- Brings change-gear drive into a dividing head.
- Distances run outward from the middle of the gear at its inner end.
- Inner gear: 20 mm bore, 16 mm wide, 6 mm key. It pushes along the shaft with about 200 N, either way.
- Cover: 26 mm bore from 69 to 100 mm. The shaft lies at oil level there, and oil must stay inside.
- Thrust space: 40 mm in diameter, from 100 to 106 mm.
- Bracket: 26 mm bearing bore from 208 to 278 mm, with an oil feed at 217 mm.
- Customer's change gear: 22 mm bore, 6 mm key, 290 to 314 mm. It is clamped between collars that fill 278.5 to 322 mm, and is changed with hand tools.
- Torque 6.5 Nm; side force at the change gear 300 N.
- Coolant and chips outside.
- 400 a year.

The change gear fixes the outer seat at 21.98 mm with a 6 mm key. The key seat runs from 284 to 316 mm, past both faces of the gear.

The shaft is turned from C45. A 36 mm collar, 5.9 mm wide, takes the thrust both ways with 0.1 mm of play. From it the diameters only step down: 25.96 mm journals on both sides, then 19.98 mm for the inner gear, which a circlip holds.

The outer journal ends at 278.5 mm, and that shoulder carries the clamped collars. The shaft stops at 321.5 mm, 0.5 mm inside the last collar, so a washer under an M8 end screw clamps the collars and not the shaft.

An O-ring groove at 90 mm keeps the oil in the cover. A flat groove, 60 mm long and 0.8 mm deep, spreads oil along the outer journal.

Torsion is highest at the inner key seat. On the 16.5 mm left there, 6.5 Nm gives about 7 MPa.

CAD program (CadQuery, mm):

```python
"""Input shaft."""

from math import radians, tan
import cadquery as cq

DRILL_POINT = 140
RUN = 0.04  # running play, taken off the shaft
SLIP = 0.02  # play of a located fit
EDGE = 0.5  # chamfer of the free corners

HELICAL_WIDTH = 16
PAD = 122
BRACKET_END, INPUT_END = 278, 322
OIL_GROOVE, OIL_GROOVE_AT = (60, 4), (12.2, 0, 242)  # spreads the oil along the outer journal
INPUT_CLIP, INPUT_RING = (19, -HELICAL_WIDTH / 2 - 1.3, 1.3), (22, 90, 3.2)  # root diameter, from z, width
KEY_WIDTH, KEY_DEPTH = 6, 3.5  # DIN 6885, depth in shaft
INPUT_KEY, CHANGE_KEY = (20, 14, 0), (22, 32, 300)  # shaft diameter, length, middle z
TAP_D, TAP_DEPTH = 8, 17
PILOT_D, PILOT_DEPTH = 6.8, TAP_DEPTH + 3 * 1.25  # ISO metric coarse

GEAR_D, JOURNAL_D, COLLAR_D, CHANGE_D = 20 - SLIP, 26 - RUN, 36, 22 - SLIP
START, SHOULDER, END = -12, HELICAL_WIDTH / 2, INPUT_END - 0.5
COLLAR_START, COLLAR_END = PAD - 21.95, PAD - 16.05
JOURNAL_END = BRACKET_END + 0.5


def turned(outline):
    """Revolves an outline (diameter, z) about z."""
    return (
        cq.Workplane("XZ")
        .polyline([(d / 2, z) for d, z in outline])
        .close()
        .revolve(360, (0, 0, 0), (0, 1, 0))
    )


def groove(d, root, z, width):
    """The corners of a square groove in a shaft of diameter d."""
    return [(d, z), (root, z), (root, z + width), (d, z + width)]


def slot(origin, length, width, height):
    """A slot along the shaft, cut outwards from its floor on the +x side."""
    plane = cq.Plane(origin=origin, xDir=(0, 0, 1), normal=(1, 0, 0))
    return cq.Workplane(plane).slot2D(length, width).extrude(height)


def key_seat(shaft_d, length, z):
    return slot((shaft_d / 2 - KEY_DEPTH, 0, z), length, KEY_WIDTH, KEY_WIDTH)


INPUT_SHAFT = [
    (0, START),
    (GEAR_D - 2 * EDGE, START),
    (GEAR_D, START + EDGE),
    *groove(GEAR_D, *INPUT_CLIP),
    (GEAR_D, SHOULDER),
    (JOURNAL_D - 2 * EDGE, SHOULDER),
    (JOURNAL_D, SHOULDER + EDGE),
    *groove(JOURNAL_D, *INPUT_RING),
    (JOURNAL_D, COLLAR_START),
    (COLLAR_D - 2 * EDGE, COLLAR_START),
    (COLLAR_D, COLLAR_START + EDGE),
    (COLLAR_D, COLLAR_END - EDGE),
    (COLLAR_D - 2 * EDGE, COLLAR_END),
    (JOURNAL_D, COLLAR_END),
    (JOURNAL_D, JOURNAL_END - EDGE),
    (JOURNAL_D - 2 * EDGE, JOURNAL_END),
    (CHANGE_D, JOURNAL_END),
    (CHANGE_D, END - EDGE),
    (CHANGE_D - 2 * EDGE, END),
    (0, END),
]

point = PILOT_D / 2 / tan(radians(DRILL_POINT / 2))
INPUT_TAP = [
    (0, END - PILOT_DEPTH - point),
    (PILOT_D, END - PILOT_DEPTH),
    (PILOT_D, END - TAP_DEPTH),
    (TAP_D, END - TAP_DEPTH),
    (TAP_D, END + 0.1),
    (0, END + 0.1),
]

shaft = (
    turned(INPUT_SHAFT)
    .cut(key_seat(*INPUT_KEY))
    .cut(key_seat(*CHANGE_KEY))
    .cut(slot(OIL_GROOVE_AT, *OIL_GROOVE, 2))
    .cut(turned(INPUT_TAP))
)

result = shaft
```
